Spilled drinks can run into a robot's rear hatch. Below a deck there lies a power board, under an opening that also lets the batteries out. Roof the board. Ten a year.

Datum: robot's centre, on the deck's top face; x left, y rear, mm.
- Opening: x = ±81, y = -63 to 196, corner radius 6.
- Board below: x = ±100, from y = 128 back.
- Batteries stand up through the opening as far back as y = 120.5.
- Two 4.5 mm battery leads come up at x = 29 and 37, y = 141; warm air rises there too.
- M4 threads in the deck at (±98, 141).
- Frame posts, 20 square, at (±100, 90).
- Two nuts, 7.9 across, stand 2 mm up from the deck at (±95, 178).
- Other fittings stand on the deck from y = 228.
- Taken off at each board service; no load but a hand.

Leads and air need the strip behind the batteries, so the roof can't close the whole opening. It starts at y = 146, just behind the leads, and ends 9 mm past the opening's rear edge.

What falls on it must then not run off that front edge on to the board. A lip 10 mm high and 3 mm thick follows the edge, and two arms carry it forward beside the opening to y = 104. Water leaves there, 24 mm ahead of the board, and the arms still clear the posts by 4 mm. A splash straight into the open strip can still reach the board.

The roof is 4 mm thick. Under its rim runs a seat 2 mm deep for 3 mm foam, which is to be squeezed by a third against the deck. Four 3 mm ears take the screws. The two at y = 141 alone would press the rear foam too little, 59 mm behind them, where a spill comes in: squeezed by the full 1 mm, at about 0.03 N/mm², its 171 x 6 mm push up with 30 N, but the 180 mm wide roof (E = 1650 N/mm²) would give way there by 1 mm for every 23 N. So it would lift by 30 / (30 + 23) = 0.6 mm, and the foam would keep at most 0.4 mm of its squeeze. Two more ears therefore stand at (±50, 213), 8 mm clear of the fittings behind. Between their screws, 100 mm apart, the roof, 51 mm from front edge to seat (I = 51 x 4³ / 12 = 272 mm⁴), would bow by 5 x 0.18 x 100⁴ / (384 x 1650 x 272) = 0.5 mm under the foam's full 0.18 N/mm. The foam slackens as it does, so it lifts by 0.5 / (1 + 0.5) = 0.3 mm, and 0.7 mm of squeeze is left. The deck's designer is asked for M4 threads at these two places, cut through the 3 mm deck. Their screws are M4 x 6 and end flush with its underside; longer ones would press on the shell below. Lip, arms and seat in one piece suit sintered PA12, which needs no tool for ten a year.

The part in build123d (millimetres):

```python
"""Board cover. Roofs the well over the power board. Its lip leads what falls on it past the board's front edge."""

from build123d import *

GASKET_W = 6
GASKET_SEAT = 2
WELL_HALF, WELL_FRONT, WELL_BACK, WELL_R = 81, -63, 196, 6  # the main deck's opening for the packs, and behind them for the power board
COVER_Y, COVER_RIM, COVER_T, COVER_LIP, COVER_EAR = (104, 146), 9, 4, (3, 10), (98, 141, 3)  # over the power board: its arms' ends and its front edge; its ears: place, thickness
COVER_REAR_EAR = (50, 213)  # two more ears, which press the rear foam; their M4 x 6 screws go into threads in the deck
CLEAR = {3: 3.4, 4: 4.5, 5: 5.5, 6: 6.6, 8: 9}
SIDES = (1, -1)
Z = Vector(0, 0, 1)
CUT = Mode.SUBTRACT


def grid(pitch, at=(0, 0)):
    """The corners of a hole pattern; two holes if one pitch is 0."""
    return sorted({(at[0] + i * pitch[0] / 2, at[1] + j * pitch[1] / 2) for i in SIDES for j in SIDES})


COVER_SCREWS = grid((2 * COVER_EAR[0], 0), (0, COVER_EAR[1]))
COVER_REAR_SCREWS = grid((2 * COVER_REAR_EAR[0], 0), (0, COVER_REAR_EAR[1]))


def holes(points, d, plane=Plane.XY, depth=None):
    """Round holes along the plane's z: right through, or from the plane down to a depth."""
    with BuildSketch(plane) as sketch:
        with Locations(*points):
            Circle(d / 2)
    extrude(sketch.sketch, amount=depth or 400, dir=-plane.z_dir, both=not depth, mode=CUT)


def block(x, y, z, mode=Mode.ADD):
    """A box between the given limits."""
    with Locations((min(x), min(y), min(z))):
        Box(*(abs(b - a) for a, b in (x, y, z)), align=Align.MIN, mode=mode)


def well(grow=0):
    with BuildSketch() as s:
        with Locations((0, (WELL_FRONT + WELL_BACK) / 2)):
            RectangleRounded(2 * (WELL_HALF + grow), WELL_BACK - WELL_FRONT + 2 * grow, WELL_R + grow)
    return s.sketch


def cover_band(outer, inner, front):
    """A strip round the rear of the well, between two distances from its edge."""
    with BuildSketch() as s:
        add(well(outer))
        add(well(inner), mode=CUT)
        with Locations((0, front)):
            Rectangle(400, 400, align=(Align.CENTER, Align.MAX), mode=CUT)
    return s.sketch


(arm, front), (lip, high), (x, y, t) = COVER_Y, COVER_LIP, COVER_EAR
with BuildPart() as p:
    extrude(well(COVER_RIM), amount=COVER_T)
    block((-WELL_HALF - lip, WELL_HALF + lip), (arm, front + lip), (0, high))
    with BuildSketch():
        with Locations((0, y)):
            SlotCenterToCenter(2 * x, 14)
        with Locations(*[(u, v - 8) for u, v in COVER_REAR_SCREWS]):  # they run into the roof
            SlotCenterToCenter(16, 14, rotation=90)
    extrude(amount=t)
    block((-200, 200), (-200, arm), (0, high), CUT)
    block((-WELL_HALF, WELL_HALF), (arm, front), (0, high), CUT)
    extrude(cover_band(GASKET_W + 2, 1, arm), amount=GASKET_SEAT, dir=Z, mode=CUT)
    holes(COVER_SCREWS + COVER_REAR_SCREWS, CLEAR[4])

result = p.part
```
